- Closes the rear of a servo motor; taken off to reach the inner plugs.
- Datum: the housing's rear face, z = 0, z outward.
- Gasket: 1 mm thick, 0.8 when squeezed, with a 74.4 bore. Its outline lies 0.2 inside the cover's, but from x = -20 to the notch at x = -30 it is cut back to y = 36.5, and likewise at the quarter turns: there the housing has open pockets for its own screws.
- Housing: blind M4 threads, 9 deep, at (-5, 42.4) and its quarter turns. Their bosses leave a free circle of radius 37.5 down to z = -3.
- Leads rise to z = 5 within radius 32.
- Outline 96 square with 18 mm corner notches. It may stand 13 mm out, and no screw head may project.
- Splashes, and up to 105 °C at the gasket.
- Yearly need: 20,000.

This is a lid, so most of it should come finished from the die. I cast it in A380 with its screw holes and turn only the gasket face and the lip's fit.

- The face stands at z = 0.8, the squeezed height of the gasket, and the back at 10.8.
- A lip of 74 mm reaches 3 mm into the housing and centres between the four bosses with about 0.5 mm of play. The gasket's bore just clears it.
- Inside the lip a tray leaves a 3 mm rear wall and 7.8 mm of depth for the leads.
- Four screw seats lie 4.5 mm deep, so a 4 mm head stays below the surface. The holes are cored with draft and still exceed 4.6 mm at their narrow end, so they need no drilling. A screw can stand 0.34 mm off centre in its hole, so its 7 mm head needs a flat 7.7 mm across. The seat's pin is 8.4 mm at its mouth, with 1.5° of draft and a tip radius of 0.2 mm, which gives 7.8 mm and leaves 1.2 mm of wall outside the seat. A 7.9 mm pin with 3° of draft and the other pins' 0.5 mm radius would leave only 6.5 mm, and the head would ride on the radius.
- Pockets inside the gasket's outline and eight blind cores from the rear take metal out of the thick lobes.

CAD program (FreeCAD, mm):

```python
"""End cover. Z runs to the rear from the motor's flange face: the brief's z = 0 lies at z = 151.2 (HOUSING_Z1) here."""

import FreeCAD as App
import Part
from FreeCAD import Vector
from math import atan2, cos, degrees, radians, sin, sqrt, tan

FRAME = 96
HALF = FRAME / 2
LOBE = 30                       # half the width of a side, between the corner notches
LOBE_R, NOTCH_R = 2.5, 5.5      # the notch clears the head of an M6 mounting screw
HOUSING_Z1 = 151.2
COVER_Z0, LENGTH = 152, 162
DRAFT = 1
CORE_DRAFT = 2
STOCK = 0.5
BAY_R = 44
HOUSING_BAY = (-26, 17)
FAR = 70                        # a cutter's reach, past the corners


def pinwheel(x, y):
    """A place in the top side, and the same place in the other three."""
    return [(x, y), (-y, x), (-x, -y), (y, -x)]


COVER_CORES, COVER_CORE_D = pinwheel(-24, 39.5) + pinwheel(-27.5, 29), 4.5
COVER_SCREWS = pinwheel(-5, 42.4)
COVER_SEAT = 157.5
COVER_BOSS_R = 5
COVER_T, COVER_LIP, LIP_R = 3, 3, 37
POCKET_R = 2


def section(*points):
    """Half a section through the Z axis, from (radius, z) points."""
    pts = [Vector(x, 0, z) for x, z in points]
    return Part.Face(Part.makePolygon(pts + pts[:1]))


def revolve(face):
    return face.revolve(Vector(0, 0, 0), Vector(0, 0, 1), 360)


def arc(centre, z, r, start, end):
    """An arc at height z, from one angle to another in degrees."""
    x, y = centre
    pts = [Vector(x + r * cos(radians(a)), y + r * sin(radians(a)), z)
           for a in (start, (start + end) / 2, end)]
    return Part.Arc(*pts).toShape()


def outline(arcs):
    """A closed wire through the arcs, with straight lines across the gaps."""
    edges = []
    for a, b in zip(arcs, arcs[1:] + arcs[:1]):
        edges.append(a)
        p, q = a.valueAt(a.LastParameter), b.valueAt(b.FirstParameter)
        if p.distanceToPoint(q) > 1e-5:
            edges.append(Part.LineSegment(p, q).toShape())
    return Part.Wire(edges)


def body_outline(z=0, inset=0):
    """The square with a notch in each corner."""
    far, near, notch = HALF - LOBE_R, LOBE - LOBE_R, LOBE + NOTCH_R
    arcs = []
    for i in range(4):
        a = 90 * i
        arcs += [
            arc(pinwheel(far, near)[i], z, LOBE_R - inset, a, a + 90),
            arc(pinwheel(notch, notch)[i], z, NOTCH_R + inset, a + 270, a + 180),
            arc(pinwheel(near, far)[i], z, LOBE_R - inset, a, a + 90),
        ]
    return outline(arcs)


def pocket_outline(x0, x1, z, inset=0):
    """A pocket between x0 and x1, from the lip out to the edge of the bay."""
    r = POCKET_R - inset
    left, right, top = x0 + POCKET_R, x1 - POCKET_R, BAY_R - POCKET_R
    reach = LIP_R + 1 + POCKET_R    # the lower corners' centres lie on this radius
    y_left, y_right = sqrt(reach**2 - left**2), sqrt(reach**2 - right**2)
    a_left, a_right = degrees(atan2(y_left, left)), degrees(atan2(y_right, right))
    return outline([
        arc((right, y_right), z, r, a_right + 180, 360),
        arc((right, top), z, r, 0, 90),
        arc((left, top), z, r, 90, 180),
        arc((left, y_left), z, r, 180, a_left + 180),
        arc((0, 0), z, reach - r, a_left, a_right),
    ])


def drafted(mouth, end, z, r):
    """A solid from its mouth up to its end at height z, with the end's rim rounded."""
    solid = Part.makeLoft([mouth, end], True, True)
    return solid.makeFillet(r, [e for e in solid.Edges if e.CenterOfMass.z > z - 0.01])


def core_pin(d, depth, draft=1.5, r=0.5):
    """A tapered pin from z = 0 down, with a rounded tip."""
    pin = Part.makeCone(d / 2 - depth * tan(radians(draft)), d / 2, depth, Vector(0, 0, -depth))
    return pin.makeFillet(r, [e for e in pin.Edges if e.CenterOfMass.z < -depth + 0.01])


def end_cover_casting():
    front, floor, tip = COVER_Z0 - STOCK, LENGTH - COVER_T, HOUSING_Z1 - COVER_LIP
    inset = (LENGTH - front) * tan(radians(DRAFT))
    body = drafted(body_outline(front), body_outline(LENGTH, inset), LENGTH, 1)

    # a lip that centres between the housing's bosses, a tray inside it, and pockets that stay inside the gasket
    lip = revolve(section((0, tip), (LIP_R - 0.4, tip), (LIP_R + 0.3, tip + 1), (LIP_R + STOCK, front), (0, front)))
    body = body.fuse(lip).removeSplitter()
    tray = core_pin(2 * LIP_R - 4, floor - tip, 3)
    tray = tray.rotated(Vector(0, 0, 0), Vector(1, 0, 0), 180).translated(Vector(0, 0, tip))
    body = body.cut(tray)

    cutters = []
    screw_x, boss = COVER_SCREWS[0][0], COVER_BOSS_R + 0.5
    inset = (floor - front) * tan(radians(CORE_DRAFT))
    for x0, x1 in [(-HOUSING_BAY[1], screw_x - boss), (screw_x + boss, -HOUSING_BAY[0])]:
        core = drafted(pocket_outline(x0, x1, front), pocket_outline(x0, x1, floor, inset), floor, 0.8)
        for i in range(4):
            cutters.append(core.rotated(Vector(0, 0, 0), Vector(0, 0, 1), 90 * i))
    body = body.cut(cutters)

    head = core_pin(8.4, LENGTH - COVER_SEAT, r=0.2)  # a flat for the whole head, even off centre
    shank = core_pin(5.2, LENGTH - front + 1)
    for x, y in COVER_SCREWS:
        body = body.cut(head.translated(Vector(x, y, LENGTH)))
        body = body.cut(shank.translated(Vector(x, y, LENGTH)))
    pin = core_pin(COVER_CORE_D, LENGTH - COVER_Z0 - COVER_T)
    return body.cut([pin.translated(Vector(x, y, LENGTH)) for x, y in COVER_CORES])


# gasket face and the lip's fit
facing = revolve(section((LIP_R, COVER_Z0 - 5), (FAR, COVER_Z0 - 5), (FAR, COVER_Z0), (LIP_R, COVER_Z0)))

result = end_cover_casting().cut(facing).removeSplitter()
Part.show(result)
```
